Two rubber lip seals, 70 x 90 x 7 mm, keep a water or oil bath out of a rotary table and need a surface to run on at up to 200 rpm. It sits on a stainless spindle of 60.06 mm, against a collar 68 mm across.

Measured forwards from that collar, the lips touch at 10 and 17 mm, an O-ring of 2 mm cord lies in the spindle at 20 mm, and an insulating part begins at 29 mm. Both the part itself and later the seals are pushed on from the front. 200 a year.

The lips wear a track, so they get a ring of their own that can be replaced without scrapping the spindle. It is turned from stainless 420 tube, hardened, and plunge ground to 70 mm where the lips run. Plunge grinding leaves no spiral that could pump water past them. Their speed is π x 0.07 x 200 / 60 = 0.73 m/s.

A length of 26 mm covers both lips and the O-ring, and stops 3 mm short of the insulating part. The 60 mm bore grips the spindle by 0.06 mm, which stretches the 5 mm wall by at most 200,000 x 0.06 / 60 = 200 MPa.

Two tapers of about 20 degrees, each 2.5 mm long, help assembly. The one outside at the front opens the seal lips, and the one in the bore at the rear presses the O-ring into its groove without cutting it.

The part in CadQuery (millimetres):

```python
"""Seal sleeve. Its axis is Y, with the origin in the front face; the rear face, at y = 26, bears on the spindle's collar."""

import cadquery as cq

LEAD_IN = 0.5

MAIN_BORE = 60
SEAL_BORE = 70
SLEEVE_L = 26
SLEEVE_LEAD, SLEEVE_LEAD_DROP = 2.5, 0.9  # 20 degrees, for the lips and for the O-ring
SLEEVE_OUTSIDE = [
    (SEAL_BORE / 2 - SLEEVE_LEAD_DROP, 0),
    (SEAL_BORE / 2, SLEEVE_LEAD),
    (SEAL_BORE / 2, SLEEVE_L - LEAD_IN),
    (SEAL_BORE / 2 - LEAD_IN, SLEEVE_L),
]
SLEEVE_INSIDE = [
    (MAIN_BORE / 2 + LEAD_IN, 0),
    (MAIN_BORE / 2, LEAD_IN),
    (MAIN_BORE / 2, SLEEVE_L - SLEEVE_LEAD),
    (MAIN_BORE / 2 + SLEEVE_LEAD_DROP, SLEEVE_L),
]

sleeve = (
    cq.Workplane("XY")
    .polyline(SLEEVE_OUTSIDE + SLEEVE_INSIDE[::-1])
    .close()
    .revolve(360, (0, 0, 0), (0, 1, 0))
)

result = sleeve
```
